Please design the post that carries one end of the front beam on a gantry panel feeder.

Heights are from the floor. The post stands on a 340 mm square base plate whose top is at 15.9 mm. The plate has anchor holes of 18 mm on a 280 mm square. On the post sits a joint flange, 220 mm wide and 300 mm front to back, with its underside at 1,270.9 mm. Six M12 screws go into the flange from above in two rows, 126 mm in front of and behind the centre. Both plates are welded on and centred on the post. The flange has a 30 mm vent hole in its middle.

It carries 6 kN downwards. When the carriage runs into its end stop, 7.5 kN acts front to back, 1.7 m above the floor; the post may then lean 3 mm at that height. It stands indoors in sanding dust. We need 80 a year.

The lean decides the section. I treat the post as a cantilever from its base plate up to the load, 1.68 m.

A 150 mm square tube with 6.35 mm wall would lean about 4.8 mm. A 203.2 mm tube with the same wall leans 1.8 mm. Its stress at the foot is 7,500 N x 1,680 mm / 304,000 mm³ = 41 MPa, so plain S235 is ample. The 6 kN downwards adds about 1 MPa.

The tube's sides lie 101.6 mm from the centre. That leaves 18 mm to the edge of the M12 screws and 29 mm to the anchor holes, enough for the welds.

The post is sawn square to 1,255 mm, the distance between the two plates, and painted after welding. It has no holes of its own: the air heated in welding leaves by the flange's vent hole. The 16 mm corner radius is that of the tube.

The model, in CadQuery:

```python
"""Front leg. z = 0 is its lower end, on the base plate, 15.9 mm above the floor."""

import cadquery as cq

tube, tube_r = 203.2, 16
tube_wall = 6.35
leg_len = 1255


def rounded_bar(w, h, r, length):
    return cq.Workplane("XY").rect(w, h).extrude(length).edges("|Z").fillet(r)


def leg(length):
    inner = tube - 2 * tube_wall
    outside = rounded_bar(tube, tube, tube_r, length)
    return outside.cut(rounded_bar(inner, inner, tube_r - tube_wall, length))


result = leg(leg_len)
```
